Background: the steel frame of the upper handle of compound snips. Datum: handle pivot (0, 0), x toward the butt, y toward the handle's back.

- Straddles the lower handle's eyes, 13.8 mm across outside. Pivot rivet: 6.08 mm neck, 5.85 mm body, 5 mm tenon.
- A 6 mm thick blade tail swings on a rivet at (28.2, 11.2): 5.08 mm neck, 4.85 mm body, 4 mm tenon. Setting either rivet must not pinch the moving parts.
- A latch turns on the near side at (41.3, 10.7). Its rivet has a 4 mm tenon, set to a 6.8 mm head by a punch from the far side.
- A spring's coil, 14.8 mm in diameter and 9.2 mm wide, sits round the pivot between the walls. Its leg presses outward at about (46, 17).
- Opening stops against the lower handle at 34° between the handles. Closing stops at 3°, where the lower handle's hook meets this handle's inner edge at about x = 29 to 35.
- A plastic grip is moulded on behind a line from (61, 0) to (51, 21) and must not pull off.
- Squeeze 400 N at x = 120; 2.0 kN at the tail rivet.
- 200,000 a year.

A folded U in 2 mm C45 strip gives the pivot and tail rivets two walls each and leaves a channel for the blade tail. The outline is blanked flat, the channel folded in a press with a 3 mm inside radius, and both walls pierced in line. The handle is then hardened to 45 HRC and blackened.

The channel is 6.8 mm wide, 0.4 mm clear on each side of the tail. Round the spring's coil the walls are stepped out to 9.8 mm inside. At the pivot the eyes are raised to 14.4 mm inside, to lap over the lower eyes with 0.3 mm of play per side.

The pivot holes are 6 and 5 mm and the tail holes 5 and 4 mm. In both places the rivet's neck grips the near wall and its shoulder bears on the far one, so setting cannot squeeze the channel shut. The latch rivet has a 4 mm hole in the near wall and a 7 mm hole opposite for the punch.

A lug about 10 mm ahead of the pivot makes the opening stop. Barbs on the shank's inner edge hold the grip.

The part in CadQuery (millimetres):

```python
"""Upper handle."""

from math import cos, degrees, radians, sin, tan
import cadquery as cq

SPREAD = 10  # each handle to the centre line
OPEN = 14
TAIL_PIN, LATCH_PIN = (28.2, 11.2), (41.3, 10.7)
PIN_D = 5
PIVOT_D = 6
TENON_STEP = 1
SHEET, CHANNEL, SHANK_CHANNEL, BACK_R, SIDE_PLAY = 2, 6.8, 6.2, 3, 0.3
BACK = [(-14, 23.7, 0), (27, 23.7, 20), (49, 18.3, 25), (88, 18.3, 200), (170, 10.8, 0)]
WAIST_X, SHANK_END = (50, 58), 166
JOGGLE, JOGGLE_ANGLE, JOGGLE_START, JOGGLE_END = 1.5, 25, 10.5, 17.5
RIM = 0.1  # a cut rim stands so far proud; stops and grips allow for it
EYE_R, EYE_ROOT_R, LUG_R = 5.7, 1.5, 10
LUG_ANGLE = 180 - SPREAD - OPEN / 2 - degrees(RIM / LUG_R)  # the lugs of the two noses meet when open
NOSE = [(26.2, 26, 0), (24.6, 19.3, 1.5), (-4, 10.8, 14)]
UPPER_EDGE = [(0, 1.2, 0), (35, 0.5, 5), (47, 4.4, 3)]
BARBS = [(92, 4.8, 0.8), (92, 3, 0.8), (124, 3.6, 0.8), (124, 1.8, 0.8)]  # keep the grip from pulling off
SHANK_EDGE = [(61, 4.4, 10), *BARBS, (156, 0.6, 1), (159.5, 8.4, 2), (SHANK_END, 8.2, 0), (SHANK_END, 26, 0)]
WALL = CHANNEL / 2 + SHEET  # outer face of a wall
BOSS = SHEET + SIDE_PLAY  # the upper eyes are raised, to lap over the lower ones
BOSS_FACE = WALL + JOGGLE + BOSS
ACCESS_D = 7  # lets the punch through the far wall, to set the latch rivet inside the near one


def outline(corners, plane="XY", offset=0):
    """A closed outline through corners (x, y) or (x, y, radius), each rounded by its radius; the first is sharp."""
    points = [cq.Vector(*c[:2]) for c in corners]
    wire = cq.Workplane(plane).workplane(offset=offset).moveTo(points[0].x, points[0].y)
    for k in range(1, len(corners)):
        p, corner = points[k], corners[k]
        if any(corner[2:]):
            back, on = (points[k - 1] - p).normalized(), (points[(k + 1) % len(points)] - p).normalized()
            leg = corner[2] / tan(back.getAngle(on) / 2)
            start, end = p + back * leg, p + on * leg
            wire = wire.lineTo(start.x, start.y).tangentArcPoint((end.x, end.y), relative=False)
        else:
            wire = wire.lineTo(p.x, p.y)
    return wire.close()


def plate(corners, half, plane="XY"):
    """The outline's solid, reaching half to each side of plane."""
    return outline(corners, plane, -half).extrude(2 * half)


def mirrored(corners):
    """Corners, followed by their image in the first axis."""
    return [*corners, *((x, -y, *radius) for x, y, *radius in corners[::-1])]


def upright(angle):
    """The plane that holds z and the direction at angle to x."""
    a = radians(angle)
    return cq.Plane(origin=(0, 0, 0), xDir=(cos(a), sin(a), 0), normal=(sin(a), -cos(a), 0))


def polar(radius, angle):
    return radius * cos(radians(angle)), radius * sin(radians(angle))


def handle_form(out):
    """What a handle's sheet lies round: its inside (out = 0) or its outside (out = SHEET), before trimming."""
    wide, narrow, nose = CHANNEL / 2 + out, SHANK_CHANNEL / 2 + out, CHANNEL / 2 + JOGGLE + out
    start, end = BACK[0][0], BACK[-1][0]
    side = [*((x, y - SHEET + out, r) for x, y, r in BACK), (end, -12), (start, -12)]

    lag = out * JOGGLE / (JOGGLE_END - JOGGLE_START) / 2
    steps = [(-30, nose), (JOGGLE_START + lag, nose, 3 + out), (JOGGLE_END + lag, wide, 5 - out), (JOGGLE_END + 2, wide)]
    cheeks = plate(mirrored(steps), 40, upright(JOGGLE_ANGLE)).intersect(plate(side, nose + 1))

    waist = [(start, wide), (WAIST_X[0], wide, 30), (WAIST_X[1], narrow, 30), (end, narrow)]
    form = plate(side, wide + 1).intersect(plate(mirrored(waist), 40, "XZ"))
    form = (
        form.faces()
        .filter(lambda f: f.normalAt().y > 0.9)
        .edges()
        .filter(lambda e: abs(e.Center().z) > 1)
        .fillet(BACK_R + out)
    )
    form = form.union(cheeks)

    top = EYE_R + 0.3 + out * tan(radians(22.5))
    dome = mirrored([(0, nose + BOSS), (top, nose + BOSS, 0.5 + out), (top + BOSS + 1, nose - 1)])
    skirt = outline(dome, "XZ").extrude(12)
    return (
        form.union(outline(dome, "XZ").revolve(180, (0, 0, 0), (0, 1, 0)))
        .union(skirt)
        .union(skirt.mirror("YZ"))
    )


def handle_side(edge):
    """A handle's outline from the side, with the given inner edge, as a solid wider than the handle."""
    half = BOSS_FACE + 1
    corners = [*NOSE, (*polar(LUG_R, LUG_ANGLE), 0.6), (*polar(EYE_R / 2, LUG_ANGLE), 0), *edge, *SHANK_EDGE]
    eye = (
        cq.Workplane(cq.Plane(origin=(0, 0, -half), xDir=(0, 1, 0), normal=(0, 0, 1)))
        .circle(EYE_R)
        .extrude(2 * half)
    )
    return (
        plate(corners, half)
        .union(eye)
        .edges("|Z")
        .edges(cq.selectors.NearestToPointSelector((EYE_R, 1, 0)))
        .fillet(EYE_ROOT_R)
    )


# Place, and diameter in the wall at +z and at -z. A rivet's shoulder bears on the wall with the smaller hole.
HOLES = [
    ((0, 0), PIVOT_D, PIVOT_D - TENON_STEP),
    (TAIL_PIN, PIN_D, PIN_D - TENON_STEP),
    (LATCH_PIN, PIN_D - TENON_STEP, ACCESS_D),
]

handle = handle_form(SHEET).cut(handle_form(0)).intersect(handle_side(UPPER_EDGE))
for at, near, far in HOLES:
    for d, way in ((near, 1), (far, -1)):
        handle = handle.cut(cq.Workplane("XY").pushPoints([at]).circle(d / 2).extrude(way * (BOSS_FACE + 1)))

result = handle
```
